- Closes the top of a dispenser's plunger cap and stops its calibration screw from turning.
- Datum: the floor of the cap's recess, on the screw's axis.
- Recess: 20 mm across and 2 mm deep, with an undercut 20.8 mm across over the lowest 1 mm. The cap's top round it is solid PP, 42 mm across.
- The floor has twelve through holes, 2.1 mm wide and 2 mm deep, on an 8.2 mm radius.
- Screw: 8 mm thread, its top 2.5 mm below the floor and its slot 2.5 mm wide and 5 mm deep. Trimming moves it 1.5 mm up or down.
- One turn of the screw is 72 µl; the lock should hold to 10 µl or finer.
- The palm presses here, so the top stays flush. Users remove the cover with a pin tool.
- Splashes are wiped off. One per product, 3,000 a year.

The lock has to join screw and cap in any of many positions, and a moulded PP disc can carry all the features for that in a simple two-plate mould.

The disc is 19.8 mm across and 2 mm thick, flush with the cap. A blade, 6.8 x 2.4 mm, hangs 5.5 mm from its centre. It enters the slot by 3 mm at the middle trim and by 1.5 mm with the screw at its lowest, and it clears the slot's floor by 0.5 mm at the highest.

Four pegs of 1.8 mm enter four of the twelve holes. The cover can therefore sit every 30°, which is 72 / 12 = 6 µl. Four pegs share the torque. The disc's edge keeps it centred, with 0.1 mm of play in the recess, as the pegs have 0.15 mm of play all round.

A 0.4 mm barb snaps into the undercut. It can't run all round the edge: disc and cap top are both solid, and would have to give 0.4 mm in radius, or 4%. In PP of 1,400 MPa that takes about 21 MPa round the edge, or 2.7 kN, and the barb would crush first. The barb is therefore only on the last 2 mm of two spring tongues in the rim, a quarter turn either side of the notch. Each tongue is 8 mm long and 1.2 mm thick, freed by a 0.8 mm slit. The barb gives 0.4 mm where it starts, 6 mm from the tongue's root, and 0.6 mm at the tip. That strains the root by 2%, which PP bears, and the cover goes in with about 5 N.

A notch in the rim, between two pegs, is there for the removal tool. The disc lies flat on the floor, so with a straight wall alone a pin would find nothing to lift. The notch therefore goes 2 mm in from the recess's wall, and the underside is hollowed 1 mm high for another 1.5 mm inward, as a ledge for the pin.

The slits and the notch open on to holes in the cap's floor, and splashes would run through them into the plunger. The cap's designer is therefore asked to make the twelve holes blind, 1.5 mm deep in the 2 mm floor, and the pegs are 1.3 mm long to suit. What gets past the disc then stays in the recess, and is wiped out with the cover off.

The gate is in the notch's side, on the parting line, where the scar clears the cap. A gate at the blade's tip would need a three-plate mould or a hot runner.

The part in build123d (millimetres):

```python
"""Calibration cover."""

from build123d import *

WALL = 2
BARB = 0.4
FINE_THREAD = (8, 0.5)
PER_ML = 7
MOST_ML = 10
STOP_RING_H = 10.7
SCREW_L = 21
SCREW_SLOT = (2.5, 5)
SCREW_ROOM = 2
SEAT_Z = 398
SEAT_H = 15
COVER_D = 20
PEG_D = 1.8
PEG_R = 8.2
PEGS = 4
PEG_L = 1.3  # for blind holes, 1.5 deep
TONGUE_T = 1.2
TONGUE_SLIT = 0.8
TONGUE_ARC = 49  # degrees, for a length of 8
BARB_ARC = 12  # degrees, for the last 2 of a tongue
GAP_ARC = 5  # degrees, for a slit of 0.8 at a tongue's tip
SLOT_Z = 332
STOP_L = 12.6
TRAVEL = PER_ML * (MOST_ML - 1)
STOP_RING_Z = SLOT_Z + TRAVEL / 2 + STOP_L / 2 + PER_ML
SCREW_Z = STOP_RING_Z + STOP_RING_H
BASE = (Align.CENTER, Align.CENTER, Align.MIN)
CUT = Mode.SUBTRACT


def turned(profile, mode=Mode.ADD, plane=Plane.XZ, arc=360):
    """Revolves (r, z) points about the plane's upright; (r, z, R) rounds a corner, (r, z, rm, zm) ends an arc."""
    with BuildSketch(plane) as section:
        with BuildLine():
            for a, b in zip(profile, [*profile[1:], profile[0]]):
                ThreePointArc(a[:2], b[2:], b[:2]) if len(b) == 4 else Line(a[:2], b[:2])
        make_face()
        for r, z, radius in (p for p in profile if len(p) == 3):
            fillet(section.vertices().sort_by_distance((r, z))[0], radius)
    return revolve(section.sketch, Axis(plane.origin, plane.y_dir), arc, mode=mode)


r, blade = COVER_D / 2, SEAT_Z + SEAT_H - WALL - SCREW_Z - SCREW_L + SCREW_SLOT[1] - SCREW_ROOM
edge = r - 0.1
tongue = edge - TONGUE_T
with BuildPart() as piece:
    turned([(0, 0), (edge, 0), (edge, WALL), (0, WALL)])
    for root in (108, 288):  # spring tongues, barbed at the tip, a quarter turn either side of the notch
        tip = root + TONGUE_ARC
        turned([(r - 0.5, 0), (r, 0), (r + BARB, WALL / 2 - 0.3), (r + BARB, WALL / 2), (r, WALL / 2 + 0.5), (r - 0.5, WALL / 2 + 0.5)],
               plane=Plane.XZ.rotated((0, 0, tip - BARB_ARC)), arc=BARB_ARC)
        for inner, outer, start, arc in ((tongue - TONGUE_SLIT, tongue, root, TONGUE_ARC + GAP_ARC), (tongue - 0.1, r + 1, tip, GAP_ARC)):  # slit
            turned([(inner, -1), (outer, -1), (outer, WALL + 1), (inner, WALL + 1)], CUT, Plane.XZ.rotated((0, 0, start)), arc)
    with BuildSketch():  # blade and pegs lock the calibration screw to the cap
        Rectangle(FINE_THREAD[0] - 1.2, SCREW_SLOT[0] - 0.1)
    extrude(amount=-blade, taper=1)
    with Locations((0, 0, -PEG_L)), PolarLocations(PEG_R, PEGS):
        Cylinder(PEG_D / 2, PEG_L, align=BASE)
    with PolarLocations(r, 1, 45):  # notch for the tool's pin, and a hollow behind it that leaves a ledge to lift
        Box(2 * WALL, WALL + 1, 3 * WALL, mode=CUT)
        Box(2 * WALL + 3, WALL + 1, WALL, mode=CUT)

result = piece.part
```
